A drone's nose camera hangs between two side supports; design the right one. Put the datum on the tilt axis at the support's inner face, x forward, y up, z outward.

The camera's side wall lies from z=−0.4 to −1.6 and has a 5.25 mm bore that must turn on your part through 90°. Nothing may reach past z=−2.

A bracket behind has its face at x=−9.4, from z=0 to 5.4. It offers a slot at y −6.1 to −1.9, z 0 to 1.1, 3 mm deep, and a pilot hole for a 1.2 mm screw at y=5.4, z=2.4. The screw can only be driven from the front.

A mirrored copy serves the left side. There a servo shaft, 2.6 mm across with a flat on top 0.9 mm from its axis, ends at z=0.8 and puts up to 15 mN m into it.

The camera weighs under 10 g, and the craft may drop 1 m. A folded rotor pod passes outside z=9. 200,000 right-hand pieces a year.

Both sides can share one shape if the axle is also the servo's socket, so I draw it once and mirror it. The right-hand piece simply leaves that socket empty.

The axle is 5 mm across, 0.25 mm under the camera's bore, and ends at z=−1.7. Its D-shaped socket is 0.05 mm under the servo shaft's size, a press fit that carries the torque on the flat.

Around it stands a hollow drum with 1 mm walls, 17.6 mm across and stepped down to 10.6 mm at z=7.7, inside the pod's path. An arm runs back to the bracket. A 1 mm thick tab enters the slot and stops the cheek from turning about its one screw.

The screw sits inside the hollow arm, so a 2.9 mm hole through the drum's front lets the driver in. ABS suits the thin walls and knocks; moulding forms axle, socket and tab together. The drop is to be tested.

The part in CadQuery (millimetres):

```python
"""Right cheek."""

import math
import cadquery as cq

WALL = 1.0
DRAFT = 1.0
SMALL = 1.2  # self-tapping screws
CLEAR = {SMALL: 1.45}
PRESS = 0.05
AXLE, AXLE_END, SERVO_SHAFT, SERVO_FLAT, SERVO_END = 5, 10.9, 2.6, 0.9, 13.4
CHEEK_IN, CHEEK_STEPS, CHEEK_BACK, CHEEK_ARM = 12.6, ((17.6, 5), (14.2, 6.4), (10.6, 7.7)), 9.4, 7.8
CHEEK_SCREW = (5.4, 2.4)
CHEEK_TAB = (-6, -2)


def tan(degrees):
    return math.tan(math.radians(degrees))


def boss(d, z0, z1, draft=DRAFT):
    """A round boss or hole, d across at z0, that narrows toward z1."""
    high = z1 - z0
    return cq.Workplane(obj=cq.Solid.makeCone(d / 2, d / 2 - high * tan(draft), high, cq.Vector(0, 0, z0)))


def cheek_body(inset):
    """The drum and its arm; x runs to the rear and z outward."""
    (drum, z1), (ring, z2), (disc, z3) = [(d / 2 - inset, z - inset) for d, z in CHEEK_STEPS]
    k, low = 0.6 * (1 - inset / 2), -inset
    body = (
        cq.Workplane("XZ")
        .polyline([(0, low), (drum, low), (drum - 0.08, z1 - k), (drum - 0.08 - k, z1), (ring, z1),
                   (ring - 0.05, z2 - 0.3), (ring - 0.35, z2), (disc, z2), (disc - 0.05, z3 - 0.3), (disc - 0.35, z3), (0, z3)])
        .close()
        .revolve(360, (0, 0), (0, 1))
    )
    back, width, high = CHEEK_BACK - inset, 2 * (CHEEK_ARM - inset), z1 - 0.1 - low
    e = high * tan(0.6)
    arm = (
        cq.Workplane("XY", origin=((2 + back) / 2, 0, low))
        .rect(back - 2, width)
        .workplane(offset=high)
        .rect(back - 2 - 2 * e, width - 2 * e)
        .loft(ruled=True)
    )
    return body.union(arm)


def make_left_cheek():
    cheek = cheek_body(0).cut(cheek_body(WALL))

    # the camera's hollow axle, with the socket that the servo's shaft is pressed into, and a locating tab
    tip, floor = AXLE_END - CHEEK_IN, SERVO_END - CHEEK_IN + 0.4
    top = CHEEK_STEPS[2][1]
    flat = (
        cq.Workplane("XY", origin=(0, SERVO_FLAT - PRESS / 2, tip))
        .box(4, 2, floor - tip, centered=(True, False, False))
    )
    socket = (
        cq.Workplane("XY", origin=(0, 0, tip))
        .circle((SERVO_SHAFT - PRESS) / 2)
        .extrude(floor - tip)
        .cut(flat)
    )
    tab = (
        cq.Workplane("XY", origin=(CHEEK_BACK - 0.5, CHEEK_TAB[0], 0))
        .box(3, CHEEK_TAB[1] - CHEEK_TAB[0], WALL, centered=False)
    )
    cheek = (
        cheek.union(boss(AXLE, tip, top - 0.5, -0.6))
        .cut(socket)
        .cut(boss(2 * SERVO_FLAT - 0.1, floor, top - WALL))
        .cut(boss(SERVO_SHAFT + 0.4, tip, tip + 0.6, 45))
        .union(tab)
    )

    # the driver's way in through the drum, and the screw's hole
    screw = cq.Workplane("YZ").moveTo(*CHEEK_SCREW)
    driver_hole = screw.circle(2.9 / 2).extrude(-12)
    screw_hole = cq.Workplane("YZ").moveTo(*CHEEK_SCREW).circle(CLEAR[SMALL] / 2).extrude(CHEEK_BACK + 1)
    return cheek.cut(driver_hole).cut(screw_hole)


result = make_left_cheek().mirror("YZ")
```
